When a lift fails, the barbell lands on two long steel arms. Each arm needs a cover that keeps the knurled steel shaft off the paint and quietens the contact.

The arm's top is 75 mm wide with 5 mm corner radii, and 259 mm long between an upright plate at the back and a stop at the front. Both are welded on, with weld beads across the ends of the top face. Two 10 mm vent holes in the top, 30 mm from each end, should end up covered. The bar may lie anywhere along the arm, with 1,115 N at rest and twice that when let go. The surface is powder coated, and the garage may be damp. 10,000 covers a year.

A flat strip of rubber with an adhesive back is enough: it needs no holes in the arm and no mould.

The corner radii leave 75 - 10 = 65 mm of flat top. The strip is 64 mm wide, so its edges stay on the flat and do not start to peel over the curve. It is 251 mm long, which leaves 4 mm at each end for the weld beads and still pads nearly all the length where the bar can land. Both vent holes lie under it.

The rubber is 3 mm thick. It protects the surfaces and softens the noise, but it is too thin to absorb a real drop, so the arm has to carry the full load.

The strips are cut from sheet on a steel-rule die, with 2 mm corner radii.

The model, in FreeCAD:

```python
"""Safety pad."""

import FreeCAD as App
import Part
from FreeCAD import Vector

RUBBER = 3
PAD_R = 2
PAD_W = 64
SAFETY_PAD_L = 251
length = SAFETY_PAD_L
width = PAD_W
thickness = RUBBER
corner = PAD_R

pad = Part.makeBox(length, width, thickness, Vector(-length / 2, -width / 2, 0))
upright_edges = [
    e for e in pad.Edges
    if abs(e.Vertexes[0].Z - e.Vertexes[1].Z) > thickness / 2
]
result = pad.makeFillet(corner, upright_edges)

Part.show(result)
```
